This part closes the rear of a hand-driven gas cylinder and passes the gas to a tube.

The barrel is stainless, 75 mm outside, with a honed 50 mm bore. Its mouth has a lead-in 1.5 mm deep. Three M4 threads, 9.5 mm deep, lie in its end face on a 63 mm circle. Taking that end face as datum, the plunger must be stopped 8 mm inside the barrel.

A standard tube fitting with a G1/8 thread screws in from behind, on the axis, and needs 8 mm of thread. The gas is dry, from -95 kPa to 3 bar, and the joint must hold both ways. An operator winding hard against the stop can push on the part with about 1.2 kN. We build 200 a year.

The stop load governs: 1.2 kN over three M4 screws is 400 N each, or about 46 MPa on their 8.8 mm² stress area. Gas at 3 bar gives only 589 N in total.

I turn the part from 303 stainless and drill the screw holes on the mill. An 8 mm flange matches the barrel's 75 mm, and M4 x 16 screws through it engage 8 mm of thread.

The spigot is 49.9 mm in diameter and 8 mm long, so its end face is the plunger's stop. Its O-ring groove starts 2 mm in, beyond the barrel's lead-in. At 45.2 mm diameter it squeezes a 3 mm cord by 20 %.

Flange and spigot together give 16 mm on the axis. The G1/8 thread and its drill point use 11 mm of that, and a 3.5 mm passage crosses the rest.

The model, in FreeCAD:

```python
"""End cap."""

import FreeCAD as App
import Part
from FreeCAD import Vector
from math import cos, radians, sin, tan

POINT = tan(radians(20)) / 2  # length of a 140 degree drill point, in diameters
BREAK = 0.5  # edge chamfer
CLEAR = {3: 3.4, 4: 4.5, 5: 5.5, 16: 16.5, 20: 20.5}  # clearance holes
PORT_D, PORT_PITCH, PORT_DEPTH = 9.73, 0.907, 8  # G1/8
PASSAGE = 3.5  # gas drillings
ADJUSTER_PCD = 63
ADJUSTER_D = 75
BARREL_BORE = 50
SEAL_GROOVE_D, SEAL_GROOVE_W, END_CAP_T, END_CAP_SPIGOT = 45.2, 4, 8, 8


def circle_of(pcd, count, first):
    return [(pcd / 2 * cos(radians(a)), pcd / 2 * sin(radians(a))) for a in range(first, first + 360, 360 // count)]


def turned(z, *steps):
    """Revolves, from z on, cylinders (diameter, to z) and cones (diameter, diameter, to z)."""
    points = [(0, z)]
    for *d, to in steps:
        points += [(d[0] / 2, z), (d[-1] / 2, to)]
        z = to
    section = [Vector(x, 0, h) for x, h in dict.fromkeys(points + [(0, z)])]
    face = Part.Face(Part.makePolygon(section + section[:1]))
    return face.revolve(Vector(0, 0, 0), Vector(0, 0, 1), 360)


NOSE_SCREWS = circle_of(ADJUSTER_PCD, 3, 30)

spigot, land = BARREL_BORE - 0.1, (END_CAP_SPIGOT - SEAL_GROOVE_W) / 2
cap = turned(
    -END_CAP_T,
    (ADJUSTER_D - 2 * BREAK, ADJUSTER_D, -END_CAP_T + BREAK),
    (ADJUSTER_D, 0),
    (spigot, land),
    (SEAL_GROOVE_D, land + SEAL_GROOVE_W),
    (spigot, END_CAP_SPIGOT - BREAK),
    (spigot, spigot - 2 * BREAK, END_CAP_SPIGOT),
)

core = round(PORT_D - PORT_PITCH, 1)
thread_end = -END_CAP_T + PORT_DEPTH
core_end = thread_end + 1.6 * PORT_PITCH
port = turned(-END_CAP_T, (PORT_D, thread_end), (core, core_end), (core, 0, core_end + POINT * core))

length = END_CAP_T + END_CAP_SPIGOT
passage = Part.makeCylinder(PASSAGE / 2, length, Vector(0, 0, -END_CAP_T))
screws = [Part.makeCylinder(CLEAR[4] / 2, length, Vector(x, y, -END_CAP_T)) for x, y in NOSE_SCREWS]

for hole in [port, passage] + screws:
    cap = cap.cut(hole)

result = cap
Part.show(result)
```
